Design the plate that forms six sample wells in a row, at 9 mm pitch, while an agarose gel sets round it in a tray 60 mm wide inside. It hangs from a polycarbonate spine, in a rebate 53.2 mm wide, 7 mm high and 1.5 mm deep whose upper ledge lies 21 mm above the tray's floor; the wells must end 1 mm above that floor and hold at least 40 µL each in a gel 5 mm thick. The gel is poured at up to 60 °C, the plate is then drawn straight up against an estimated 1.5 N of weight and suction, and it is rinsed with water and mild detergent several times a day, with 10,000 plates needed a year.

Well volume and the spine's rebate set most of this plate. It is 1.5 mm thick, so it lies flush in the rebate, and 52.8 mm wide, which leaves 0.2 mm a side there. Its 20 mm height puts the tips 1 mm above the tray's floor.

Gaps of 1.2 mm leave teeth 7.8 mm wide, so a well holds 7.8 x 1.5 x 4 = 47 µL. Gaps of 2 mm would give 42 µL, with little allowance for a gel poured thin.

The gaps are 11 mm high and end 7 mm above a 5 mm gel, so the solid band stays clear of it. Their round ends avoid a sharp notch at the teeth's roots.

Polycarbonate stays stiff at 60 °C and bonds well to a spine of the same plastic. The plate is injection moulded, which 10,000 a year justify. Every edge runs through the thickness with 1° of draft, so the mould needs no slides.

The part in FreeCAD (millimetres):

```python
"""Comb blade, teeth down; z = 0 is its top edge, at the rebate's upper ledge, 21 mm above the tray's floor."""

import math

import FreeCAD as App
import Part
from FreeCAD import Vector

DRAFT = 1
TRAY_FLOOR = 3
TRAY_H = 24  # from the tray's underside to the rebate's upper ledge
TEETH, TOOTH_PITCH, TOOTH_GAP, TOOTH_H, BLADE_T = 6, 9, 1.2, 11, 1.5
BLADE_W, BLADE_H = TEETH * TOOTH_PITCH - TOOTH_GAP, TRAY_H - TRAY_FLOOR - 1


def comb_wire(x, inset):
    """Comb outline in the YZ plane at x, drawn in by inset all round."""
    side = BLADE_W / 2 - inset
    top, bottom = -inset, -BLADE_H + inset
    r = TOOTH_GAP / 2 + inset
    root = -BLADE_H + TOOTH_H - TOOTH_GAP / 2  # centre of the round gap ends

    edges = []
    last = Vector(x, -side, bottom)
    for i in range(TEETH - 1):
        y = (i - (TEETH - 2) / 2) * TOOTH_PITCH
        a = Vector(x, y - r, bottom)
        b = Vector(x, y - r, root)
        c = Vector(x, y + r, root)
        d = Vector(x, y + r, bottom)
        edges += [
            Part.LineSegment(last, a).toShape(),
            Part.LineSegment(a, b).toShape(),
            Part.Arc(b, Vector(x, y, root + r), c).toShape(),
            Part.LineSegment(c, d).toShape(),
        ]
        last = d
    corners = [
        last,
        Vector(x, side, bottom),
        Vector(x, side, top),
        Vector(x, -side, top),
        Vector(x, -side, bottom),
    ]
    edges += [Part.LineSegment(p, q).toShape() for p, q in zip(corners, corners[1:])]
    return Part.Wire(edges)


inset = BLADE_T * math.tan(math.radians(DRAFT))
blade = Part.makeLoft([comb_wire(BLADE_T, 0), comb_wire(0, inset)], True, True)

result = blade
Part.show(result)
```
